In a robot's wrist, eight M3 screws on a 19 mm circle (the first at 22.5°) pull a flexible gear cup onto the hand. The part wanted lies between cup and hand, and must also hold the inner ring of the wrist's bearing. Take the ring's face as datum. The ring measures 25 mm inside and 32.7 mm outside; the fixed outer ring begins at 33.3 mm. The hand's boss fills the ring and ends 0.1 mm below the datum, and a pilot of 10.96 mm rises from it into the cup. The cup's foot is 27 mm across and sits 2 mm above the datum. Round the foot, at the same level, runs the cup's floor, which is only 0.8 mm thick and flexes as the gear turns. The joint passes up to 32 N m through this stack. It is sealed and greased. Sixty are needed each year.

Sheet of 2 mm fills the space between ring and cup, so a laser-cut washer with one turned step is enough; its edges are tumbled. It is stainless 304 because it is squeezed between steel parts and must not yield under the screws.

The outside diameter is the main choice. At 29 mm the washer covers 2 mm of the ring all round, and it stays over 2 mm away from the fixed outer ring. But at 29 mm right through it would also reach 1 mm past the cup's foot all round and bear on the thin floor, which would fret and crack there. So the side toward the cup has a step, 26.5 mm across and 0.5 mm deep; the side toward the ring keeps its 29 mm. The step ends 0.25 mm inside the foot's edge, because the washer can sit 0.12 mm off centre on the pilot. Since the boss ends 0.1 mm low, the screws press the washer onto the ring before it can touch the boss.

The 11.2 mm bore clears the pilot, and eight 3.4 mm holes pass the screws. At 32 N m each screw's clamping has to hold 32 / 0.0095 / 8 = 421 N by friction. A fully tightened M3 screw of class 12.9 clamps with about 3.9 kN, which holds 585 N on clean, dry steel (friction 0.15) but only 390 N on greased steel (0.1). So the screws are of class 12.9, and the washer and the faces that it meets are wiped free of grease before they are joined.

The part in FreeCAD (millimetres):

```python
"""Wrist hub washer. The bearing ring's face, the datum, lies at z = 29, and the cup's foot at z = 31."""

import math
import FreeCAD as App
import Part
from FreeCAD import Vector

CLEAR = {2.5: 2.9, 3: 3.4, 4: 4.5, 5: 5.5, 6: 6.6}  # clearance holes, ISO 273


def circle_of(diameter, count, start=0.0):
    """Places on a bolt circle."""
    return [(diameter / 2 * math.cos(math.radians(start + 360 * k / count)), diameter / 2 * math.sin(math.radians(start + 360 * k / count))) for k in range(count)]


HUB_WASHER_T = 2
HUB_WASHER_STEP = (26.5, 0.5)  # diameter and depth, toward the cup: it keeps the washer off the cup's flexing floor

seat, depth = 38.5, 7.5
bore = 11
boss_holes = circle_of(19, 8, 22.5)
boss_screw = 3
bearing = (25, 41, 8)
cup = seat - depth
race_top = cup - HUB_WASHER_T


def ring(bore, outside, start, end):
    """A plain ring."""
    height = end - start
    disc = Part.makeCylinder(outside / 2, height, Vector(0, 0, start))
    return disc.cut(Part.makeCylinder(bore / 2, height, Vector(0, 0, start)))


def drill(points, z, d, depth):
    """Holes down from a face at this height."""
    return [Part.makeCylinder(d / 2, depth, Vector(x, y, z - depth)) for x, y in points]


washer = ring(bore + 0.2, bearing[0] + 4, race_top, cup)
washer = washer.cut(ring(HUB_WASHER_STEP[0], bearing[0] + 6, cup - HUB_WASHER_STEP[1], cup))
washer = washer.cut(drill(boss_holes, cup, CLEAR[boss_screw], HUB_WASHER_T))

result = washer.removeSplitter()
Part.show(result)
```
